On a gantry robot, a cable chain 140 mm wide and 50 mm high is laid down and picked up along a run of 3,280 mm, and this part supports and guides it there. From the run's front end, brackets stand at 280, 1,360, 1,920 and 3,000 mm, each with two M5 threads 50 mm apart across the run, and the chain's fixed end has two M5 screws 70 mm apart at 65 mm. A moving hood passes 84 mm above the brackets, with a lip 80 mm outward of the run's middle; chain, cables and the part itself come to about 9 kg/m. The maker's press brake folds up to 2 m, and two are needed per machine, 360 a year.

The run is longer than the press brake, so I split it into two equal lengths of 1,640 mm. Both have the same holes, including those for the chain's fixed end, so there is one part to stock.

Each is a channel folded from 1.9 mm DC01. The 150 mm outside width leaves 3 mm either side of the chain and 5 mm to the hood's lip. The walls are 75 mm high. They stand 23 mm above the lying chain, to catch it as it comes down, and pass 9 mm under the hood.

They also make the thin sheet stiff: between brackets 1,080 mm apart it sags only a few hundredths of a millimetre. A row of 9 mm holes runs along both walls. Edges are brushed before folding, since cables touch them.

The model, in CadQuery:

```python
"""Trough. x runs along it toward the rear, from the middle of one length, whose front end so lies at x = -820; the underside lies on z = 0.
TROUGH_FRONT and X_CHAIN_START are places along the machine, counted from the machine's own origin."""

import cadquery as cq

THIN_SHEET = 1.9
EDGE_BREAK = 0.3  # on cut edges that a hand or a cable meets
CLEAR = {3: 3.4, 4: 4.5, 5: 5.5, 6: 6.6, 8: 9, 10: 11, 12: 13.5, 16: 17.5}
CHAIN = {"X": (85, 50, 140, 45, 19, 8.5), "Y": (85, 50, 140, 30, 28, 9), "Z": (60, 36, 110, 30, 14, 1)}
CHAIN_END_SCREWS = (50, 35)
TRAY_WIDTH = 150
TROUGH_HEIGHT = 75
TROUGH_LENGTH = 1640
TROUGH_FRONT = -1230
TROUGH_BRACKETS, TRAY_SCREWS = 540, (-25, 25)
X_CHAIN_START = -1115


def row(length, pitch):
    """Hole places along a piece of this length, evenly about its middle."""
    count = int((length - 18) // pitch) + 1
    return [(k - (count - 1) / 2) * pitch for k in range(count)]


def brushed(sheet, thickness, size):
    """Breaks the cut edges on both sides of a large blank, which is brushed while it is flat; the corners across its thickness stay."""
    cut_edges = sheet.edges("(not |X) or >Z").filter(lambda e: abs(e.Length() - thickness) > 0.01)
    return cut_edges.chamfer(size)


TROUGHS = [TROUGH_FRONT + TROUGH_LENGTH * k for k in (0.5, 1.5)]


def channel(length, height, stands, chain_end):
    """A folded chain tray along x, with holes for its two supports and for the chain's fixed end."""
    radius = 2
    inside = (
        cq.Workplane("XY", origin=(0, 0, THIN_SHEET))
        .box(length, TRAY_WIDTH - 2 * THIN_SHEET, height - THIN_SHEET, centered=(True, True, False))
        .edges("|X and <Z")
        .fillet(radius)
    )
    screws = [(x, y) for x in (-stands, stands) for y in TRAY_SCREWS]
    screws += [(chain_end - CHAIN_END_SCREWS[0], y * CHAIN_END_SCREWS[1]) for y in (-1, 1)]
    return (
        cq.Workplane("XY")
        .box(length, TRAY_WIDTH, height, centered=(True, True, False))
        .edges("|X and <Z")
        .fillet(radius + THIN_SHEET)
        .cut(inside)
        .cut(cq.Workplane("XY").pushPoints(screws).circle(CLEAR[5] / 2).extrude(THIN_SHEET))
    )


trough = channel(TROUGH_LENGTH, TROUGH_HEIGHT, TROUGH_BRACKETS, X_CHAIN_START - TROUGHS[0])
side_holes = (
    cq.Workplane("XZ", origin=(0, 0, 50))
    .pushPoints([(x, 0) for x in row(TROUGH_LENGTH, CHAIN["X"][0])])
    .circle(9 / 2)
    .extrude(TRAY_WIDTH / 2, both=True)
)
trough = trough.cut(side_holes)

result = brushed(trough, THIN_SHEET, EDGE_BREAK)
```
